Between the front legs of an indoor step stool, one member must brace the frames, support two pivot blocks and stop the folding step when the stool is lifted. Measured from the step's pivot axis, down and square to the legs, which lean 12° rearward, the blocks end 26 mm below it and there reach 46 mm inward from each leg; the legs' inner faces are 393 mm apart at 48.5 mm below, spreading downward by 4.5° each, and there, 11 mm ahead of the axis, each has a round-ended mortise, 38 mm along the leg, 8 mm wide and 16 mm deep. The step's arms, 136 mm either side of the middle, have undersides 20 mm below the axis when level and should stop about 5° lower with 48 N in all, while a block may bring 920 N and sway 53 N·m; 20,000 a year.

Three jobs share one straight bar of laminated bamboo, 45 x 20 mm, set on edge in line with the legs. Its upper edge is 26 mm below the axis, so the blocks stand on it.

The arms' undersides drop ahead of the axis, so the rail's middle is 8.5 mm ahead. Level arms clear its rounded front edge by 2 mm and land on it after 4.9°.

Sway governs the ends. A single tenon, 37.8 x 7.8 mm and 15 mm long, runs along the leg's grain and gives 900 mm² of flat cheek. With 53 N·m over 20.5 mm, the pull is 2.6 kN, or 2.9 MPa. If a block put its 920 N on the rail 46 mm from the leg, bending would add only about 6 MPa.

As the bar leans with the legs, its shoulders are sawn at a compound angle, 4.4° off square over the height and 0.9° over the thickness, with the lower rear edge the longest. That and routing the tenons is all the work on moulded strip.

CAD program (OpenSCAD, mm):

```openscad
/*
Front cross rail.

The origin is the middle of the bar, 48.5 mm below the pivot axis and 8.5 mm ahead of it.
x runs along the bar, y to the rear, square to the legs, and z up the legs.
*/

$fn = 96;

WIDTH = 455;
STOCK_T = 20;  // thickness of legs, rails and arms
LEAN = 12;  // the legs lean toward each other
SPLAY = 4.5;  // the side frames lean inward
RAIL_R = 2;
FRONT_CROSS_H = 45;
FRONT_RAIL_DROP = 26;  // its upper edge below the pivot
FRONT_RAIL_AHEAD = 8.5;  // its middle ahead of the legs' centre line
TENON_T = 8;
GLUE_GAP = 0.2;
SHORT_TENON = 15;
FRONT_TENON_W = 38;
FRONT_TENON_AHEAD = 11;  // of the leg's centre line, clear of a side rail's mortise in the leg's rear edge
PIVOT_Z = 187;
HANDS = [-1, 1];
FOOT_Y = WIDTH / 2 - STOCK_T / 2 / cos(SPLAY);

// Height of the tenons' centre line above the feet
TENON_Z = PIVOT_Z + FRONT_TENON_AHEAD * sin(LEAN)
    - (FRONT_RAIL_DROP + FRONT_CROSS_H / 2) * cos(LEAN);
// From the middle of the bar to a leg's inner face, along the tenons' centre line
REACH = FOOT_Y - STOCK_T / 2 / cos(SPLAY) - TENON_Z * tan(SPLAY);

eps = 0.01;

// The inner face of a leg, x along the grain, z into the leg, centred on the tenon
module on_shoulder(hand) {
    mirror([hand > 0 ? 1 : 0, 0, 0])
        translate([REACH, FRONT_RAIL_AHEAD - FRONT_TENON_AHEAD, 0])
            rotate(a = -SPLAY, v = [0, cos(LEAN), sin(LEAN)])
                rotate([0, 90, 0])
                    children();
}

module bar() {
    rotate([90, 0, 90])
        linear_extrude(WIDTH, center = true)
            offset(r = RAIL_R)
                offset(delta = -RAIL_R)
                    square([STOCK_T, FRONT_CROSS_H], center = true);
}

module waste() {
    translate([-WIDTH / 2, -WIDTH / 2, 0])
        cube(WIDTH);
}

module tenon() {
    width = FRONT_TENON_W - GLUE_GAP;
    thickness = TENON_T - GLUE_GAP;
    translate([0, 0, -eps])
        linear_extrude(SHORT_TENON + eps)
            hull()
                for (side = [-1, 1])
                    translate([side * (width - thickness) / 2, 0])
                        circle(d = thickness);
}

// A bar between two shoulders, with a tenon on each
union() {
    difference() {
        bar();
        for (hand = HANDS)
            on_shoulder(hand) waste();
    }
    for (hand = HANDS)
        on_shoulder(hand) tenon();
}
```
